- Keeps a motor's wound stator iron from creeping backward if its shrink fit ever lets go. The fit carries the torque; this part sees only the iron's weight, about 180 N, when the motor hangs upright.
- Seat: a groove in the housing's Ø170 bore, Ø171.6 and 2.1 wide, directly behind the iron.
- It goes in from the rear along the bore, past coil ends of Ø162, while the housing is at 130 °C.
- A lead channel 14 wide runs along the bore at 108° and must stay open.
- A window for the leads, 58 wide and centred on 90°, opens the bore directly behind the groove and takes away its rear wall there.
- End play in the groove: about 0.1 mm.
- 400 a year.

An open ring that springs into the groove needs no screws in the hot housing. It is bent from flat spring steel wire, 2.5 x 2 mm, so 400 a year need no blanking die.

Seated, it fills the groove to Ø171.6 and stands 1.7 mm in over the iron's edge. The 2 mm thickness leaves 0.1 of play. To enter the bore it closes from its free Ø178 by 4 mm on the radius. Its inside is then 82.5 from the axis and clears the coil ends by 1.5. Closing takes 2π x 4 = 25 mm out of the free opening of 46.

Bent to Ø171.6, it would lie in the groove without pressing outward, and could turn until it covers the lead channel. So it is bent to a free outside of Ø178, and the program draws it so. Closing it from there to Ø170 stresses the wire to some 200 MPa, which spring steel bears easily. On the way in, one end can spring out into the window for the leads; it is pressed back there, so that it passes into the groove.

Seated, the opening is 18°, or 26 mm at the inner edge. That leaves room for closing, and turned to 108° it keeps the 14 mm lead channel free. With 180 N on the some 370 mm² of groove wall that the window leaves, strength doesn't set the section.

The part in build123d (millimetres):

```python
"""Stator ring, drawn free, as it is bent. Holds the stack against its shoulder; it closes to enter the bore and still passes over the coil ends. Its opening, here from 330° to 360°, closes to 18° in the groove; it is turned to the lead channel and leaves it free."""

from build123d import *

STATOR_D = 170
SNAP_W, SNAP_T, SNAP_DEPTH, SNAP_GAP = 2.5, 2, 0.8, 18  # ring behind the stack: width, thickness, groove, seated opening in degrees
SNAP_FLOOR = STATOR_D / 2 + SNAP_DEPTH
SNAP_FREE_D = 178  # free outside, larger than the groove, so that the ring presses outward and doesn't turn


def half_section(points, plane=Plane.XZ):
    """A face through (r, z) points, to revolve; a third number rounds that corner."""
    with BuildSketch(plane) as sketch:
        with BuildLine():
            Polyline(*[p[:2] for p in points], close=True)
        make_face()
        for p in points:
            if len(p) > 2:
                fillet(sketch.vertices().sort_by_distance((*p[:2], 0))[0], p[2])
    return sketch.sketch


inner, outer = SNAP_FREE_D / 2 - SNAP_W, SNAP_FREE_D / 2
arc = (360 - SNAP_GAP) * (2 * SNAP_FLOOR - SNAP_W) / (SNAP_FREE_D - SNAP_W)  # the same length of wire as when seated
with BuildPart() as ring:
    revolve(half_section([(inner, 0), (outer, 0), (outer, SNAP_T), (inner, SNAP_T)]), Axis.Z, arc)

result = ring.part
```
